- Job: the plain bearing between a printed nylon digit of a prosthetic hand and its fixed steel pin.
- Datum: the face of the post that holds the pin.
- Pin: 3.9 mm in diameter, with 6.0 mm between the post's face and its head.
- Digit: a reamed 6.0 mm bore through a boss from 1.1 to 5.6 mm. The bush is pressed in from the post's side and stays with the digit.
- The digit must not rub on the post; 0.4 mm of end play at each side.
- Motion: up to 98° back and forth, many times a day, with no greasing.
- Load: 50 N sideways, in a damp place.

A year's hands need 100.

Printed nylon is too rough to run on directly. Acetal slides dry on steel and takes up little water, so its bore keeps its size. The bush is turned complete from bar.

Its bore is 4.0 mm, 0.1 mm over the pin before it is pressed in. The body is 6.08 mm for a light press in the 6.0 mm hole, and 4.5 mm long, flush with the boss. A 0.3 mm chamfer leads it in.

The flange faces the post. It is 0.7 mm thick, which takes up the 1.1 mm gap apart from the 0.4 mm of play, and 8 mm across, so that acetal and not the digit meets the post. It also stops the bush at the right depth.

With 4.9 mm of bore bearing, 50 N is 50 / (4 × 4.9) = 2.6 MPa, a low pressure for acetal.

The model, in build123d:

```python
"""Pivot bush. Z = 0 is the flange's face, 0.4 mm from the face of the post; Z points away from the post."""

import functools
from build123d import *

PIN_D = 4
SMALL_EDGE = 0.3
BUSH_D = 6
BUSH_PRESS = 0.08
BUSH_L = 4.5
BUSH_FLANGE = 8
BUSH_FLANGE_T = 0.7


def turned(*profile):
    """A piece about Z through (radius, z) corners."""
    with BuildPart() as piece:
        with BuildSketch(Plane.XZ):
            with BuildLine():
                Polyline(*profile, close=True)
            make_face()
        revolve(axis=Axis.Z)
    return piece.part


@functools.cache
def make_pivot_bush():
    r, top = (BUSH_D + BUSH_PRESS) / 2, BUSH_FLANGE_T + BUSH_L
    return turned((PIN_D / 2, 0), (BUSH_FLANGE / 2, 0), (BUSH_FLANGE / 2, BUSH_FLANGE_T), (r, BUSH_FLANGE_T), (r, top - SMALL_EDGE), (r - SMALL_EDGE, top),
                  (PIN_D / 2 + SMALL_EDGE, top), (PIN_D / 2, top - SMALL_EDGE))


result = make_pivot_bush()
```
